The mower's single front wheel is both driven and steered. The end of its drive reaches into it, so that the tyre stands under the steering axis.

Take the axle's hub shoulder as zero, outward positive. The steering axis crosses at -4 mm. A knurled brass bush, 16 mm across with a groove 4 mm wide at its middle, occupies 0 to 22 mm and brings up to 5.7 N m. A 16 mm washer and a nut clamp it from outside.

The tyre is 160 mm outside and 39 mm wide. Its bore is 128 mm unstretched, with six keyways 4 mm wide: three about each end of one diameter, 15 degrees apart.

Inside, the drive's flange reaches 43 mm from the axle at -28 mm, and its housing ends at -2 mm. The fork's face lies at -33 mm.

Expect 61 N standing and three times that over roots, with long stems always about. We build 1,500 a year.

The drive's housing ends only 2 mm short of this wheel's hub, so everything that joins hub to rim must lie outside it. I use a closed disc 3 mm thick at the outer face, from 15 to 18 mm. Being closed, it also keeps stems from reaching the axle from that side. Six ribs, 2 mm thick and 13 mm deep, stiffen it from behind.

The material is glass-filled nylon, moulded round the brass bush in a 22 mm hub. The rim is a plain barrel about 3 mm thick, with an inside radius of 63 mm, which clears the 43 mm flange.

The tyre seat is 132 mm across, so the rubber stretches 3%. Its middle lies at -4.5 mm, within 0.5 mm of the steering axis. A lip and the rim's face hold the tyre sideways and six low keys hold it round. The keys run parallel, so two slides can release them.

The sprue stands on a small pad near the hub, clear of both nut and tyre.

The model, in build123d:

```python
"""Front wheel. Z runs outward along the axle, whose hub shoulder (the brief's zero) lies at z = 26."""

import math
from build123d import *

WALL = 3
RIB = 2
DRAFT = 1
CORE_DRAFT = 0.6
CORNER_R = WALL / 2
ROOT_R = 0.8
SPOKES = 6
HUB_D = 22
HUB_L = 22
HUB_INSERT_D = 16
HUB_INSERT_GROOVE = (14, 4)
TYRE_AT, RIM_LIP_T = 2, 2.5  # the tyre lies between the rim's face and a lip
KEY_ANGLES = (-15, 0, 15)
KEY_W = 4
KEY_H = 2
FRONT_SEAT_R = 66
FRONT_W = 44
FRONT_GATE_R, FRONT_GATE_PAD_D = 22, 6  # the sprue is cut off on a pad, clear of tyre and nut
HUB_AT = 33
FORK_Y = 29


def tan(degrees):
    return math.tan(math.radians(degrees))


def polar(radius, degrees, about=(0, 0)):
    return about[0] + radius * math.cos(math.radians(degrees)), about[1] + radius * math.sin(math.radians(degrees))


def both_sides(half):
    """A whole outline from its half on the +y side."""
    return [*half, *((x, -y) for x, y in reversed(half))]


def oblong(front, back, half_width):
    return both_sides([(back, half_width), (front, half_width)])


def centred(length, width, at=(0, 0)):
    return [(x + at[0], y + at[1]) for x, y in oblong(-length / 2, length / 2, width / 2)]


def outline(points, radius=0, grow=0):
    """A polygon with round corners, grown or shrunk all round."""
    with BuildSketch(mode=Mode.PRIVATE) as sketch:
        Polygon(*points, align=None)
        if radius:
            fillet(sketch.vertices(), radius)
        if grow:
            offset(amount=grow, kind=Kind.INTERSECTION)
    face = sketch.face()
    return face if face.normal_at().Z > 0 else -face


def drafted(face, wide_z, narrow_z, draft=DRAFT):
    """The face, at wide_z, drawn up or down to narrow_z with draft."""
    rise = (0, 0, abs(narrow_z - wide_z))
    solid = Solid.extrude_taper(face, rise, draft) if draft else Solid.extrude(face, rise)
    return Pos(0, 0, wide_z) * (solid if narrow_z > wide_z else solid.mirror(Plane.XY))


def peg(d, start_z, end_z, at=(0, 0), draft=0):
    """A cylinder of diameter d at start_z; with draft it narrows toward end_z."""
    plane, length = Plane((*at, start_z), x_dir=(1, 0, 0), z_dir=(0, 0, end_z - start_z)), abs(end_z - start_z)
    return Solid.make_cone(d / 2, d / 2 - length * tan(draft), length, plane) if draft else Solid.make_cylinder(d / 2, length, plane)


def rib(start, end, root_z, tip_z, thickness=RIB):
    """A drafted rib between two points, as thick as given at its root."""
    run = Vector(end) - Vector(start)
    place = Pos((Vector(start) + Vector(end)) / 2) * Rot(0, 0, math.degrees(math.atan2(run.Y, run.X)))
    return place * drafted(outline(centred(run.length, thickness)), root_z, tip_z, CORE_DRAFT)


def turned(profile):
    """A profile (radius, z) revolved about the z axis; a third number rounds that corner."""
    with BuildSketch(mode=Mode.PRIVATE) as side:
        add(outline([corner[:2] for corner in profile]))
        for r, z, radius in (corner for corner in profile if len(corner) == 3):
            fillet(side.vertices().sort_by_distance((r, z, 0))[0], radius)
    return Solid.revolve(Plane.XZ * side.face(), 360, Axis.Z)


def roots(part, z, up=1):
    """The edges at which ribs, bosses and walls rise from the flat faces at that height, or hang from them."""
    flats = [face for face in part.faces().filter_by(Plane.XY) if abs(face.center().Z - z) < 0.01 and face.normal_at().Z * up > 0]
    risen = {edge for face in part.faces() if (face.center().Z - z) * up > CORNER_R for edge in face.edges()}
    return [edge for face in flats for edge in face.edges() if edge in risen]


ALONG_X = Rot(0, 90, 0)  # lays a piece's z along x; its x then points down


def hub_insert_body(start_z=0):
    """Knurled, with a groove round its middle that keys it along the axle."""
    r, (groove_d, groove_w) = HUB_INSERT_D / 2, HUB_INSERT_GROOVE
    low, high = (HUB_L - groove_w) / 2, (HUB_L + groove_w) / 2
    return Pos(0, 0, start_z) * turned([(0, 0), (r, 0), (r, low), (groove_d / 2, low), (groove_d / 2, high), (r, high), (r, HUB_L), (0, HUB_L)])


def tyre_keys(seat_r, width, draft=0, reach=KEY_H):
    """Three keys on each half of the rim; they stand along x, the way the mould's slides draw."""
    keys = []
    for x, y in (polar(seat_r, angle) for angle in KEY_ANGLES):
        key = ALONG_X * drafted(outline(centred(width + 2, KEY_W, (-width / 2, y))), x - reach, x + KEY_H, draft)
        keys += [key, Rot(0, 0, 180) * key]
    return keys


FRONT_HUB_BACK, FRONT_TYRE_W = FRONT_W / 2 + HUB_AT - FORK_Y, FRONT_W - WALL - TYRE_AT

face, back, rim_r = FRONT_W - WALL, TYRE_AT - RIM_LIP_T, FRONT_SEAT_R + 3
with BuildPart() as wheel:
    add(turned([(0, face), (FRONT_SEAT_R - 3, face), (FRONT_SEAT_R - 2.5, back), (rim_r - 0.5, back), (rim_r, TYRE_AT), (FRONT_SEAT_R, TYRE_AT, ROOT_R), (FRONT_SEAT_R, face, ROOT_R), (rim_r, face), (rim_r - 0.1, FRONT_W), (0, FRONT_W)]))
    add([peg(HUB_D, face, FRONT_HUB_BACK, draft=CORE_DRAFT), peg(HUB_D, FRONT_W, FRONT_HUB_BACK + HUB_L, draft=DRAFT)])
    add([rib(polar(HUB_D / 2 - 2, a), polar(FRONT_SEAT_R - 1.5, a), face, FRONT_HUB_BACK + 2) for a in range(0, 360, 360 // SPOKES)])
    fillet([edge for edge in roots(wheel, face, -1) + roots(wheel, FRONT_W)], CORNER_R)
    add([Pos(0, 0, TYRE_AT) * key for key in tyre_keys(FRONT_SEAT_R, FRONT_TYRE_W, CORE_DRAFT)])
    add(peg(FRONT_GATE_PAD_D, FRONT_W, FRONT_HUB_BACK + HUB_L, (FRONT_GATE_R, 0), 5))
    add(hub_insert_body(FRONT_HUB_BACK), mode=Mode.SUBTRACT)

result = wheel.part
```
